This block joins a robot finger to the palm. It swings sideways ±10° and holds the first bending hinge and its motor.

Datum: that hinge; x along it, y toward the grip, z toward the fingertip.
- Swing axis along y at z −18, on two 3 × 8 × 3 mm bearings, outer faces at y −2.2 and 18.7.
- Drive axis at y 8.1: its 8.8 mm cup pushes up at z −11.4 with up to 231 N; a 5.4 mm tube goes on. The motor hangs to z −37.
- Discs take ears 1.2 mm thick, 9.8 mm round, inner faces x ±4.3, necks 7.1 mm, leaning 15° gripward. A 4 mm hexagon turns inside.
- A strut eye, 2.2 mm thick, pins at x 8, y 1, z −18 (2 mm pin, 40 N).
- Sensor screws, M1.6: y 3.1 on a deck at z −9.7; x 1.5, z −36.8 on the front.
- A cover hooks on at y −7, z −7.4 to −6.2.
- Four 0.6 mm leads rise to the deck.
- Hook load: 30 N along y at z 43.

The hook load tips the block with 30 × 61 = 1.83 N m, crosswise to the swing axis. Bearings at the two ends of a 20.9 mm deep body, 17.9 mm between centres, turn that into 102 N each. The same depth leaves room for the drive between them, so the motor crosses the swing axis without touching a bearing.

Seats, ears and arm all have to line up, so it is one piece of 7075-T6, milled from six sides. The body is 11 mm wide. An 8.85 mm bore from below ends in a shoulder at z −11.4, 0.8 mm thick at its thinnest, but for a sliver 0.2 mm wide under the deck's screw hole, where 0.1 mm is left. The shoulder takes the worm's 231 N; only a 5.6 mm throat goes on. The deck's screw hole is 1.6 mm deep, with a flat floor 0.1 mm above that shoulder: at 2.3 mm it would break 0.2 mm into the bore just under the shoulder, where adhesive round the cup could reach the thread. Its thread is milled: the screw reaches 1.2 mm into it, and the 0.4 mm left is too short for the tapered end of a tap.

The arm on the +x side is a fork with a 2.4 mm slot, so the strut's pin is held on both sides. A tail 2.3 mm thick hangs down at the front for the lower sensor. Two 1.5 mm holes bring the leads up to the deck, and a ledge at the back takes the cover.

CAD program (CadQuery, mm):

```python
"""Right-armed root."""

from math import acos, cos, radians, sin, sqrt, tan
import cadquery as cq


class Bearing:
    def __init__(self, outer, width):
        self.outer, self.width = outer, width

    seat = property(lambda b: b.outer - SNUG)


B693 = Bearing(8, 3)
EAR = 1.2  # thickness of ears and side walls
SIDE_PLAY = 0.2  # between an ear and the web inside it
LEAD_IN = 0.3  # chamfer of a seat
SNUG = 0.01
PIN = 2  # reamed holes of all pins, which are hardened, and pressed in with 0.01 to 0.02 of interference
LUG = 2.2  # radius of the metal round a pin
NECK_SHARE = 0.72
NECK_FILLET = 1.6
EAR_HOLE = 1.4


class Knuckle:
    """Ear diameter, half width over the ears, web thickness, and the shaft's width across flats."""

    def __init__(self, ear, half, web, shaft):
        self.ear, self.half, self.web, self.shaft = ear, half, web, shaft

    ear_in = property(lambda k: k.half - EAR)
    web_out = property(lambda k: k.ear_in - SIDE_PLAY)
    web_in = property(lambda k: k.web_out - k.web)


K12 = Knuckle(9.8, 5.5, 1.2, 4)
FINE_MODULE = 0.3
FINE_WORM_D = 3
SLIP = 0.05
CUP_FLOOR = 0.6


class Nose:
    """Diameters of the cup round the gearhead and of the tube; from the hinge back to the gearhead's face."""

    def __init__(self, cup, tube, reach):
        self.cup, self.tube, self.reach = cup, tube, reach

    shoulder = property(lambda n: CUP_FLOOR - n.reach)
    seat = property(lambda n: n.cup + SLIP)
    throat = property(lambda n: n.tube + 0.2)


BASE_NOSE = Nose(8.8, 5.4, 12)


class Sector:
    """Teeth of the whole wheel."""

    def __init__(self, teeth):
        self.teeth = teeth

    pitch = property(lambda s: FINE_MODULE * s.teeth / 2)
    apart = property(lambda s: s.pitch + FINE_WORM_D / 2)


SECTOR = Sector(44)
ROOT_DROP, ROOT_LEAN, ROOT_BACK, ROOT_FRONT, LEDGE_BEVEL = 18, -15, -2.2, 18.7, 2
ROOT_LEDGE, ROOT_DECK, ROOT_SLOPE = (-7, -7.4, -6.2), (5.2, -9.7), [(15.4, -13.2), (12.6, -10.6)]  # the ledge's edge, underside and top; edge and height of the sensor's deck
ROOT_TAIL, ROOT_TAIL_T, LEAD_HOLE = (-1.7, 3.7, -39), 2.3, (3.5, 2, 1.5)  # the tail carries the spread sensor; place and size of the leads' two holes
BASE_SENSOR, SPREAD_SENSOR, DECK_THREAD = (0, 3.1), (1.5, -36.8), 1.6  # screws of the sensor boards on its deck and on its tail, and the depth of the first one's hole, whose flat floor stays 0.1 above the shoulder in the nose's bore; its thread is milled
ARM_REACH, ARM_Y, ARM_SLOT, ARM_HALF = 8, 1, 2.4, 2.7


def box(x0, x1, y0, y1, z0, z1):
    return cq.Workplane("XY").box(x1 - x0, y1 - y0, z1 - z0, centered=False).translate((x0, y0, z0))


def holes(places, axis, d, a, b):
    """Round tools from a to b: along y their places are (x, z), along z (x, y). Tapped holes have their thread's diameter."""
    if axis == "y":
        plane = cq.Workplane("XZ", origin=(0, b, 0))
    else:
        plane = cq.Workplane("XY", origin=(0, 0, a))
    return plane.pushPoints(places).circle(d / 2).extrude(b - a)


def keyhole(k, reach, lean):
    """An ear with its neck, which leaves downward and leans toward the back, or toward the grip if lean is negative."""
    r, w, f = k.ear / 2, NECK_SHARE * k.ear / 2, NECK_FILLET
    drop = sqrt((r + f) ** 2 - (w + f) ** 2)
    touch = ((w + f) * r / (r + f), -drop * r / (r + f))
    turn = acos((w + f) / (r + f)) / 2
    middle = (w + f - f * cos(turn), -drop + f * sin(turn))
    return (
        cq.Workplane("YZ", origin=(-k.half, 0, 0))
        .moveTo(*touch)
        .threePointArc((0, r), (-touch[0], touch[1]))
        .threePointArc((-middle[0], middle[1]), (-w, -drop))
        .lineTo(-w, -reach)
        .lineTo(w, -reach)
        .lineTo(w, -drop)
        .threePointArc(middle, touch)
        .close()
        .extrude(2 * k.half)
        .rotate((0, 0, 0), (1, 0, 0), -lean)
    )


k, pivot, nose, worm = K12, -ROOT_DROP, BASE_NOSE, (0, SECTOR.apart)
w, a, bottom = NECK_SHARE * k.ear / 2, radians(-ROOT_LEAN), pivot - k.half
(edge, under, over), (deck_edge, deck), boss, (near, far, end) = ROOT_LEDGE, ROOT_DECK, ROOT_SLOPE[1][1], ROOT_TAIL
neck_foot = (w / cos(a) - boss * tan(a), boss)

part = (
    cq.Workplane("YZ", origin=(-k.half, 0, 0))
    .polyline([
        (edge, under), (ROOT_BACK, under), (ROOT_BACK, bottom), (ROOT_FRONT, bottom),
        (ROOT_FRONT, ROOT_SLOPE[0][1]), *ROOT_SLOPE,
        neck_foot, (w / cos(a) + 6 * tan(a), -6), (0, over), (edge, over),
    ])
    .close()
    .extrude(2 * k.half)
    .edges(cq.selectors.NearestToPointSelector((0, *ROOT_SLOPE[0])))
    .fillet(2)
    .edges(cq.selectors.NearestToPointSelector((0, *neck_foot)))
    .fillet(2)
    .union(keyhole(k, 9, ROOT_LEAN))
)
part = part.intersect(
    cq.Workplane("XZ", origin=(0, -10, 0))
    .moveTo(-k.half, 10)
    .lineTo(-k.half, pivot)
    .threePointArc((0, bottom), (k.half, pivot))
    .lineTo(k.half, 10)
    .close()
    .extrude(-30)
)

# tail for the spread sensor, and side arm for the strut
tail = box(near, far, ROOT_FRONT - ROOT_TAIL_T, ROOT_FRONT, end, pivot).edges("|Y").edges("<Z").fillet(1)
side_arm = (
    box(0, ARM_REACH + LUG, ARM_Y - ARM_HALF, ARM_Y + ARM_HALF, pivot - LUG, pivot + LUG)
    .edges("|Y")
    .edges(">X")
    .fillet(LUG - 0.01)
)
part = (
    part.union(tail)
    .union(side_arm)
    .cut(box(k.half - 0.3, 15, ARM_Y - ARM_SLOT / 2, ARM_Y + ARM_SLOT / 2, pivot - 5, pivot + 5))
    .cut(holes([(ARM_REACH, pivot)], "y", PIN, -5, 10))
)

# room between the ears, the sensor's deck, the leads' holes, and the seats of the nose and the bearings
part = (
    part.cut(box(-k.ear_in, k.ear_in, -10, 20, over, 10))
    .cut(box(-k.ear_in, k.ear_in, ROOT_BACK, 25, deck, 10).edges("|Z").fillet(1.05))
    .cut(box(-k.web_in + 0.8, k.web_in - 0.8, ROOT_BACK - 1.1, 2, under, 10).edges("|Z").fillet(1.05))
    .cut(box(-k.ear_in, k.ear_in, deck_edge, 25, boss, 10).edges("|Z").fillet(1.5))
)
for side in (1, -1):
    part = part.cut(
        cq.Workplane("XY", origin=(0, 0, under))
        .polyline([(side * (k.half - LEDGE_BEVEL), edge), (side * k.half, edge), (side * k.half, edge + LEDGE_BEVEL)])
        .close()
        .extrude(over - under)
    )
part = (
    part.cut(holes([BASE_SENSOR], "z", 1.6, deck - DECK_THREAD, deck))
    .cut(holes([(-LEAD_HOLE[0], LEAD_HOLE[1]), LEAD_HOLE[:2]], "z", LEAD_HOLE[2], bottom, deck))
    .cut(holes([worm], "z", nose.seat, bottom, nose.shoulder))
    .cut(holes([worm], "z", nose.throat, bottom, 0))
    .cut(holes([SPREAD_SENSOR], "y", 1.6, ROOT_FRONT - ROOT_TAIL_T, ROOT_FRONT))
)
for face, way in ((ROOT_BACK, 1), (ROOT_FRONT, -1)):
    seat = cq.Workplane("XZ", origin=(0, face, pivot)).circle(B693.seat / 2).extrude(-way * B693.width)
    lead_in = cq.Solid.makeCone(
        B693.seat / 2 + LEAD_IN, B693.seat / 2, LEAD_IN, cq.Vector(0, face, pivot), cq.Vector(0, way, 0)
    )
    part = part.cut(seat).cut(cq.Workplane(obj=lead_in))
part = part.cut(holes([(0, pivot)], "y", B693.outer - 2.2, -5, 20))
part = part.cut(cq.Workplane("YZ", origin=(-10, 0, 0)).circle((k.shaft + EAR_HOLE) / 2).extrude(20))

result = part
```
